Square tubes of 22.2 mm, standing on a corner, carry the travelling heads of a robot, and each tube end rests in one of these parts, twelve a year. With the tube's axis as datum, the end plate behind has M5 threads at x ±13, 27 mm down. A separate cap closes over the tube, drawn down by two M5 screws at x ±24, 15 mm from the plate. A jammed head can push the tube end up or down with 270 N. At the end of its travel the head's rubber buffer, 15 mm across, strikes the part's front face 32 mm below the axis. A cable tray lies beside the tube, its underside 12 mm below the axis and its 3.5 mm tapping screw 53 mm to one side, 15 mm from the plate; which side depends on the end of the tube. On the side away from the tray, four of the parts carry a steel flag for the head's home switch, 10 mm wide, glued on 12 mm below the axis and 42 mm to the side. The tube and cap are lifted out for service.

Twelve blocks with a vee, two ledges and crossing holes are printed in PETG. They are printed standing on the end that faces the plate, so the vee needs no support and the cap screws pull along the layers, not across them.

The body is 64 mm wide and 30 mm thick. It stops 1 mm below the tube's axis, so it never meets the cap and the screws really clamp the tube. Each flank of the vee bears on some 600 mm², so 270 N gives about 0.3 MPa. The body reaches 38 mm down, behind all but the last 1.5 mm of the buffer. The plate screws' 10 mm washers begin 8 mm from the middle, just outside the buffer's 7.5 mm.

A 10 mm ledge on both sides lets one part serve both ends of a tube, and the ledge without the tray takes the flag. The cap screws' holes lie flat in the print, so each has a 45 degree roof.

CAD program (CadQuery, mm):

```python
"""Vee seat, drawn as it is printed: the tube's axis is z, heights run along y, and z = 0 lies on the end plate."""

import math
import cadquery as cq

CLEAR = {3: 3.4, 4: 4.5, 5: 5.5, 6: 6.6, 8: 9, 12: 13.5}  # ISO 273 medium
PILOT = 2.8
EDGE_BREAK = 1  # chamfer on the corners of printed blocks
Y_TUBE = 22.225
VEE_W, VEE_H, VEE_T, VEE_SPLIT, VEE_PINCH = 64, 38, 30, 1, 24
VEE_SCREWS = [(side * 13, -27) for side in (-1, 1)]
LEDGE_END, LEDGE_TOP, LEDGE_T = 58, -12, 10
Y_TRAY_X = 53
SIDES = (-1, 1)


def pinch_hole(side):
    """They lie in the print, so each has a roof of 45 degrees."""
    r = CLEAR[5] / 2
    flank = r / math.sqrt(2)
    return (
        cq.Workplane("XZ", origin=(side * VEE_PINCH, 0, VEE_T / 2))
        .moveTo(flank, flank)
        .lineTo(0, r * math.sqrt(2))
        .lineTo(-flank, flank)
        .threePointArc((0, -r), (flank, flank))
        .close()
        .extrude(VEE_H)
    )


block = (
    cq.Workplane("XY")
    .center(0, -(VEE_H + VEE_SPLIT) / 2)
    .rect(VEE_W, VEE_H - VEE_SPLIT)
    .extrude(VEE_T)
)
# ledges for the cable tray
ledges = (
    cq.Workplane("XY")
    .center(0, LEDGE_TOP - LEDGE_T / 2)
    .rect(2 * LEDGE_END, LEDGE_T)
    .extrude(VEE_T)
)
seat = block.union(ledges).edges("|Z").chamfer(EDGE_BREAK)

vee = cq.Workplane("XY").polygon(4, Y_TUBE * math.sqrt(2)).extrude(VEE_T)
screws = cq.Workplane("XY").pushPoints(VEE_SCREWS).circle(CLEAR[5] / 2).extrude(VEE_T)
seat = seat.cut(vee).cut(screws)

for side in SIDES:
    seat = seat.cut(pinch_hole(side))

pilots = (
    cq.Workplane("XZ", origin=(0, LEDGE_TOP, VEE_T / 2))
    .pushPoints([(side * Y_TRAY_X, 0) for side in SIDES])
    .circle(PILOT / 2)
    .extrude(LEDGE_T)
)
seat = seat.cut(pilots)

result = seat
```
